- One of two rods that keep an air cylinder's tool plate from turning or tilting; 6,000 a year.
- Datum: the floor of a pocket in the plate's underside; lengths run away from the plate.
- The pocket is 8.4 × 6.8 mm, 2 mm deep, with 2.2 mm corner radii. An M4 × 12 socket screw comes through 5 mm of plate.
- The rod slides in 24 mm of plain bronze bush, 8 mm bore. The bush lies 10.5 to 34.5 mm from the datum when retracted, and 30.5 to 54.5 mm when extended.
- The machine's mounting face can come as near as 55 mm; the rod must not reach it.
- Loads in steady motion: 3.1 N m of bending and 21 N sideways.
- The screw is tightened with no access to the rod's sides.
- Open to damp air, without a wiper.

Damp air reaches the whole rod, including its thread, so it is stainless 304. Hard chrome gives the soft steel a wearing surface. Bright bar is faced, tapped and given flats, then ground to 7.93 mm; 20 µm of chrome brings it to 7.97 mm, 0.03 mm under the bush.

The length is 54 mm. That stays 1 mm short of the mounting face at the deepest point, and keeps 23 mm bearing in the bush when extended.

Two flats, 6.5 mm across and 2.1 mm long, enter the pocket. They stop the rod from turning while the screw is tightened, yet leave it a little float to line up with its bush.

The M4 thread is 10 mm deep for 7 mm of screw. The weakest section is at the flats, around this hole: 3,140 N mm over about 39 mm³ gives 80 MPa, well below the steel's yield.

The part in CadQuery (millimetres):

```python
"""Guide rod. Origin: the free end."""

import math
import cadquery as cq

BREAK = 0.3  # edge breaks and small lead-ins
GUIDE_D = 8
ROD_CLEARANCE = 0.07
ROD_CHAMFER = 0.5
KEY_DEPTH = 2  # each rod ends in a pocket of the plate, which holds it by its flats
GUIDE_L = 54  # 1 mm short of the machine's mounting face at the deepest point
GUIDE_FLATS_AF, GUIDE_FLATS_L = 6.5, KEY_DEPTH + 0.1
GUIDE_TAP = 4
GUIDE_TAP_CORE = 3.3
GUIDE_TAP_DEPTH = 10
GUIDE_DRILL_DEPTH = 12
DRILL_POINT = 140  # degrees


def point_length(d):
    return d / 2 / math.tan(math.radians(DRILL_POINT / 2))


def tapped_hole(z, thread, core, tap_depth, drill_depth):
    """The room of a blind tapped hole down from z, with its countersink and drill point."""
    return (
        cq.Workplane("XZ")
        .polyline([
            (0, z), (0, z - drill_depth - point_length(core)), (core / 2, z - drill_depth), (core / 2, z - tap_depth),
            (thread / 2, z - tap_depth), (thread / 2, z - BREAK), (thread / 2 + BREAK, z),
        ])
        .close()
        .revolve(360, (0, 0, 0), (0, 1, 0))
    )


def flats(z, across, length):
    """The room of two flats, down from a rod's end at z."""
    return (
        cq.Workplane("XY", origin=(0, 0, z))
        .pushPoints([(0, -0.75 * across), (0, 0.75 * across)])
        .rect(2 * across, across / 2)
        .extrude(-length)
    )


d = GUIDE_D - ROD_CLEARANCE
rod = (
    cq.Workplane("XY")
    .circle(d / 2)
    .extrude(GUIDE_L)
    .faces("<Z").edges().chamfer(ROD_CHAMFER)
    .faces(">Z").edges().chamfer(BREAK)
    .cut(tapped_hole(GUIDE_L, GUIDE_TAP, GUIDE_TAP_CORE, GUIDE_TAP_DEPTH, GUIDE_DRILL_DEPTH))
    .cut(flats(GUIDE_L, GUIDE_FLATS_AF, GUIDE_FLATS_L))
)

result = rod
```
